- The rigid centre of a stunt scooter's wheel; front and rear are alike.
- Datum: the wheel's centre and its middle plane.
- Finished wheel: 110 mm across and 24 mm wide, with an elastic tyre moulded directly onto this core. The tyre must not creep or peel off.
- Two 608 bearings (8 x 22 x 7 mm) with their outer faces 12 mm either side of the middle plane. A loose tube 10.0 mm long, with an 18.5 mm collar, sits between their inner rings and must take all the axle's squeeze.
- Load: up to 1,000 N on one wheel standing, more on landing, and side knocks.
- Light, because riders whip the scooter round.
- Outdoors, in rain and grit.
- 20,000 a year.

Forged 6061-T6 gives light spokes that stand knocks, and 20,000 a year pays for the dies. The fits are turned afterwards and the core is anodised.

Each bearing seat is 21.99 mm across, a light press fit, and 7.05 mm deep. The shoulders are then 9.9 mm apart, so the 10.0 mm tube, not the balls, takes the squeeze. The 19 mm bore between them clears the tube's collar.

Seven spokes join hub and rim. Each is 15 mm wide and 4.2 mm thick at the middle plane, thinner toward its faces because the windows have 3 degrees of draft. If one spoke took the whole 1,000 N, it would bear about 1,000 / 57 = 18 MPa.

The rim has two grooves 2 mm deep, with a 5 mm rib between them. Seven 2.5 mm holes run through the rib. The tyre fills both, so it is locked even where the bond fails.

CAD program (CadQuery, mm):

```python
"""Wheel core."""

from math import cos, radians, sin
import cadquery as cq

wheel_r, wheel_w = 55, 24
rim_r, rim_inner_r, hub_r = 44, 39, 15
bed_r, lip_w, key_r, key_w, peg_d, peg_r = 42, 3, 48, 5, 2.5, 45.5  # two grooves and a cross-drilled rib lock the tyre
spokes, spoke_t, spoke_w, dish_run, window_corner = 7, 4.2, 15, 6, 3
bearing_d = 22
bearing_w = 7
seat_d, seat_depth, shoulder_d = bearing_d - 0.01, bearing_w + 0.05, 19  # 608 seat, M7; the spacer takes the axle's pull
forge_draft = 3


def polar(r, angle, at=(0, 0)):
    return at[0] + r * cos(radians(angle)), at[1] + r * sin(radians(angle))


def core_body():
    """Rim, dished web and hub."""
    half, web = wheel_w / 2, spoke_w / 2
    bed = half - lip_w
    rim = [(rim_r, half), (rim_r, bed), (bed_r, bed), (bed_r, key_w / 2), (key_r, key_w / 2)]
    upper = [(0, half), (hub_r - 1, half), (hub_r - 1 + dish_run, web),
             (rim_inner_r - dish_run, web), (rim_inner_r - 0.5, half - 2), (rim_inner_r + 0.5, half), *rim]
    lower = [(x, -z) for x, z in reversed(upper)]
    return cq.Workplane("XZ").polyline(upper + lower).close().revolve(360, (0, 0, 0), (0, 1, 0))


def spoke_windows():
    gap = 180 / spokes
    apex = spoke_t / 2 / sin(radians(gap))
    nose = (hub_r - apex) / (1 / sin(radians(gap)) - 1)
    window = (
        cq.Sketch()
        .polygon([(apex, 0), polar(wheel_r, -gap, (apex, 0)), polar(wheel_r, gap, (apex, 0)), (apex, 0)])
        .push([cq.Location((0, 0, 0), (0, 0, 1), 180)])  # keeps the circle's seam off the window
        .circle(rim_inner_r, mode="i")
        .reset()
        .vertices("<X")
        .fillet(nose)
        .reset()
        .vertices(">X")
        .fillet(window_corner)
        .reset()
    )
    windows = (
        cq.Workplane("XY")
        .placeSketch(window)
        .extrude(wheel_w, taper=-forge_draft)
        .mirror("XY", union=True)
    )
    return [windows.rotate((0, 0, 0), (0, 0, 1), (2 * k + 1) * gap) for k in range(spokes)]


core = core_body()
for window in spoke_windows():
    core = core.cut(window)

core = (
    core.faces(">Z").workplane(origin=(0, 0, 0)).cboreHole(shoulder_d, seat_d, seat_depth)
    .faces("<Z").workplane(origin=(0, 0, 0)).circle(seat_d / 2).cutBlind(-seat_depth)
)

# the tyre runs through these
pegs = (
    cq.Workplane("XY")
    .polarArray(peg_r, 0, 360, spokes)
    .circle(peg_d / 2)
    .extrude(key_w / 2, both=True)
)

result = core.cut(pegs)
```
